- The wafer platen of an etcher rises and sinks 100 mm on this hollow column, which also guides it.
- Datum: column axis, on top of the lift yoke. The yoke is a ring of 126 mm outside and 78 mm bore.
- Top: the platen's flange has its underside at z = 222, with a locating recess of 83.5 mm bore, 2 mm deep.
- Guide: a fixed plastic bush of 83.5 mm bore, from z = 108 to 210 with the platen down. Play should be about 0.1 mm.
- Inside: a 77 mm liner with the electrode's feeds.
- Around it: a bellows from the bush's mount to the flange. The air between them must pass into the column's inside at every height.
- Load: air cylinders pull the yoke down with up to 1,660 N against air pressure on the platen.
- Air on both sides, 40 mm/s. 40 a year.

Liner and bush fix the two diameters. A 78 mm bore clears the liner by 0.5 mm all round, and 83.4 mm outside gives 0.1 mm of play in the bush. The wall of 2.7 mm that remains is ample: 1,660 N on the 663 mm² left beside the vent holes is 2.5 MPa.

So a length of tube does the job. I saw it from 316L, which welds cleanly to the flange above and the yoke below. The outside is ground from end to end, because drawn tube is neither round nor smooth enough for 0.1 mm of play in the bush and in the flange's recess, and the stem is then electropolished.

It is 224 mm long: 222 from yoke to flange and 2 in the recess, which centres the flange for welding.

Two opposite 4 mm holes at z = 214 let the bellows breathe. Their lower edge is 2 mm above the bush when the platen is down, so the bush never covers them.

CAD program (build123d, mm):

```python
"""Stem."""

from build123d import *

PX = (1, 0, 0)
UP = (0, 0, 1)
HERE = Location()
ADD, CUT = Mode.ADD, Mode.SUBTRACT
ON = (Align.CENTER, Align.CENTER, Align.MIN)


def facing(point, out, x_dir=None):
    """A place whose z points along out; on an upright face its y points up."""
    across = Vector(UP).cross(Vector(out))
    return Location(Plane(point, x_dir=x_dir or (across if across.length > 0.01 else PX), z_dir=out))


PLATEN_TOP = 1075
PLATEN_T = 23
PLATEN_BASE_T = 12
INSULATOR_T = 13
STEM_FLANGE_T = 15
STEM_D = 83.4
STEM_BORE = 78
STEM_Z = 790
PLATEN_Z = PLATEN_TOP - PLATEN_T
PLATEN_BASE_Z = PLATEN_Z - PLATEN_BASE_T
INSULATOR_Z = PLATEN_BASE_Z - INSULATOR_T
STEM_FLANGE_Z = INSULATOR_Z - STEM_FLANGE_T
STEM_SEAT = 2
STEM_VENT_D = 4
STEM_VENT_Z = 1004


def rod(d, start, way, length, mode=ADD):
    with Locations(facing(start, way)):
        Cylinder(d / 2, length, align=ON, mode=mode)


def turned(profile, at=HERE, angle=360, mode=ADD):
    """Revolves a profile of (r, z) about the z of at."""
    with BuildSketch(Plane.XZ) as section:
        Polygon(*profile, align=None)
    revolve(at * section.sketch, Axis(at.position, Plane(at).z_dir), angle, mode=mode)


def ring(d, bore, z0, z1, at=HERE, angle=360, mode=ADD):
    turned([(bore / 2, z0), (d / 2, z0), (d / 2, z1), (bore / 2, z1)], at, angle, mode)


with BuildPart() as stem:
    ring(STEM_D, STEM_BORE, 0, STEM_FLANGE_Z + STEM_SEAT - STEM_Z)
    rod(STEM_VENT_D, (-STEM_D / 2, 0, STEM_VENT_Z - STEM_Z), PX, STEM_D, CUT)  # the bellows breathes here, above the bush

result = stem.part
```
